- This small plate carries the foot of a meter box's cover and catches the cover's latch. The utility seals or padlocks the latch below it.
- Datum: centreline x, depth from the box's rear face, height from the plate's top face (mm).
- Above it: the box's floor, flat to depth 79.2.
- The cover's front sheet, depth 83.8 to 85, stands on the plate within a notch 34 wide. The cover's lower flange passes 2.5 below the top face.
- The latch, 1.5 thick, lies at depth 85.7 to 87.2 and turns about x 31.5, height 3. Its hook spans radii 25.5 to 41. Shut, its arm must land on the plate's top corner at x 15.
- Load: the cover, about 0.5 kg, and hand tugs. Outdoors, painted with the box.
- 50,000 a year.

The plate has to lap the floor, pass under the cover and still surround the latch. That makes it 22 mm deep, from depth 70.5 to 92.5, with nearly 9 mm of flat lap for spot welds.

Its width is 30 mm, because the latch's arm must stop at x 15; the cover's notch then has 2 mm to spare on each side. At 1.5 mm thick it clears the cover's lower flange by 1 mm.

At this level the hook reaches from about x -9.4 to 6.2, so a slot 21.5 mm long takes it. The slot is 3.4 mm wide, with about 1 mm free on either face of the latch. A web of 4.5 mm is left in front and about 4 mm at each end.

Slot and outline are cut together in a compound die from galvanised steel, which keeps the webs true. The corners are rounded to 3 mm, as hands work near them.

CAD program (FreeCAD, mm):

```python
"""Keeper. y is minus the depth from the box's rear face; z is up from the plate's underside, so its top face is at KEEPER_T."""

import FreeCAD as App
import Part
from FreeCAD import Vector

KEEPER_T, KEEPER_W, KEEPER_Z, KEEPER_R = 1.5, 30, (70.5, 92.5), 3  # spot welded under the bottom
KEEPER_SLOT_W, KEEPER_SLOT_Z = 21.5, (84.6, 88)


def rounded_plate(width, z_range, radius):
    """Plate centred on x, from -z_range[1] to -z_range[0] in y, with rounded corners."""
    height = z_range[1] - z_range[0]
    plate = Part.makeBox(width, height, KEEPER_T, Vector(-width / 2, -z_range[1], 0))
    corners = [e for e in plate.Edges if abs(e.CenterOfMass.z - KEEPER_T / 2) < 1e-6]
    return plate.makeFillet(radius, corners)


keeper = rounded_plate(KEEPER_W, KEEPER_Z, KEEPER_R)
keeper = keeper.cut(rounded_plate(KEEPER_SLOT_W, KEEPER_SLOT_Z, 0.5))

result = keeper
Part.show(result)
```
